Each of a machine's three ball-screw axes needs a part that holds the screw's fixed bearings and its motor in line. Sizes in mm.

- Base: a milled seat 33 below the screw's axis, tapped M5 to suit.
- Bearings: an angular-contact pair, 28 outside and 16 long together. A cap 46 across presses them from the motor's side, with a 28 spigot and four M4 screws on a 37 circle.
- Motor: 60 flange, 50 pilot, four M5 screws on a 70 circle. Its face stands 80 from the bearings' inner shoulder.
- Between them sit a lock nut and a coupling 30 across and 35 long, whose clamp screws must be reached from above.
- A moving saddle passes over: stay within 32 above the axis and 34 to each side.
- Thrust 1,440 N rated, 4,300 N for a moment in a jam, both ways.
- 600 a year.

Alignment rules here, so one block holds both seats. It is milled from 6061 and black anodised, 84 × 64 mm and 64 high. That leaves 1 mm under the saddle and 2 mm at each side.

The 50 mm motor pilot is bored right through to the bearing wall, and the 28 mm seat follows from the same end in the same set-up. The 46 mm cap goes in through that bore too. A gap 52 mm long, open at the top and both sides, gives access to lock nut and coupling.

The bearings stop on a 4 mm shoulder with a 19 mm hole. In a jam it sees 4,300 N / (π × 28 × 4) = 12 MPa of shear. The other way, four M4 screws share the load.

Four M5 screws hold the base. At about 6 kN each they grip with some 3.6 kN, ample for rated thrust, but a full jam would bring their shanks to bear. They hold it, at 4,300 N / (4 × 14.2 mm²) = 76 MPa of shear, but the block can slip by up to 0.5 mm in its 5.5 mm holes. So after a jam the screws are tightened again and the axis is homed anew.

CAD program (build123d, mm):

```python
"""Motor mount. The motor's pilot and the bearings' seat are bored in line from the motor's end.
x runs toward the motor from the outer face of the bearings' shoulder; z = 0 lies 31 below the screw's axis, 2 above the milled seat."""

import math
from build123d import *

UP = (0, 0, 1)
RIGHT = (1, 0, 0)
PITCH = {3: 0.5, 4: 0.7, 5: 0.8, 6: 1, 8: 1.25, 10: 1.5, 16: 2}
CLEAR = {3: 3.4, 4: 4.5, 5: 5.5, 6: 6.6, 8: 9, 10: 11}
LEAD_IN = 0.5
AXIS_H = 31
SEAT_DEPTH = 2
MOUNT, MOUNT_FLOOR, BEARING_WALL, MOTOR_WALL = (84, 64, 62), 10, 22, 10
MOUNT_HOLES = [(u, y) for u in (32, 63) for y in (-24, 24)]
MOTOR_PILOT = 50
MOTOR_PCD = 70
FIXED_BEARING = (12, 28, 8)
CAP_SPIGOT = 2
CAP_PCD = 37
CAP_GAP = 0.5  # under the flange, so that the spigot always presses the outer rings
SHOULDER_U, SHOULDER_D = 4, 19
CAP_U = SHOULDER_U + 2 * FIXED_BEARING[2] + CAP_SPIGOT - CAP_GAP


def pm(half, middle=0):
    return middle - half, middle + half


def grid(xs, ys, zs):
    return [(x, y, z) for x in xs for y in ys for z in zs]


def corners(size, z=0, middle=(0, 0)):
    return grid(pm(size[0] / 2, middle[0]), pm(size[1] / 2, middle[1]), [z])


def square_on(pcd, middle=(0, 0)):
    """Four places at 45 degrees on a bolt circle."""
    return [p[:2] for p in corners((pcd / math.sqrt(2),) * 2, 0, middle)]


def at(point, way=UP, along=None):
    return Plane(point, x_dir=along, z_dir=way).location


def spots(points, way=UP, on=Location()):
    return [on * at(p, way) for p in points]


def block(xs, ys, zs, mode=Mode.ADD):
    with Locations((min(xs), min(ys), min(zs))):
        Box(*(abs(b - a) for a, b in (xs, ys, zs)), align=(Align.MIN,) * 3, mode=mode)


def holes(points, face, d, depth, lead_in=0):
    """Holes into the face that looks the given way."""
    with Locations(*spots(points, face)):
        Cylinder(d / 2, depth, align=(Align.CENTER, Align.CENTER, Align.MAX), mode=Mode.SUBTRACT)
        if lead_in:
            Cone(d / 2, d / 2 + lead_in, lead_in, align=(Align.CENTER, Align.CENTER, Align.MAX), mode=Mode.SUBTRACT)


def tapped(points, face, d, depth):
    """Blind threads, with the core drilled three pitches deeper."""
    holes(points, face, d, depth)
    holes(points, face, round(d - PITCH[d] + 0.01, 1), depth + 3 * PITCH[d])


length, width, height = MOUNT
with BuildPart() as mount:
    block((0, length), pm(width / 2), (-SEAT_DEPTH, height))
    block((BEARING_WALL, length - MOTOR_WALL), pm(width / 2), (MOUNT_FLOOR, height), Mode.SUBTRACT)
    holes([(length, 0, AXIS_H)], RIGHT, MOTOR_PILOT, length - CAP_U, LEAD_IN)  # H7
    holes([(CAP_U, 0, AXIS_H)], RIGHT, FIXED_BEARING[1], CAP_U - SHOULDER_U, LEAD_IN)  # H7
    holes([(CAP_U, 0, AXIS_H)], RIGHT, SHOULDER_D, CAP_U)
    tapped([(CAP_U, y, z) for y, z in square_on(CAP_PCD, (0, AXIS_H))], RIGHT, 4, 12)
    for y, z in square_on(MOTOR_PCD, (0, AXIS_H)):
        (holes if z > AXIS_H else tapped)([(length, y, z)], RIGHT, 5, MOTOR_WALL)
    holes([(u, y, MOUNT_FLOOR) for u, y in MOUNT_HOLES], UP, CLEAR[5], MOUNT_FLOOR + SEAT_DEPTH)

result = mount.part
```
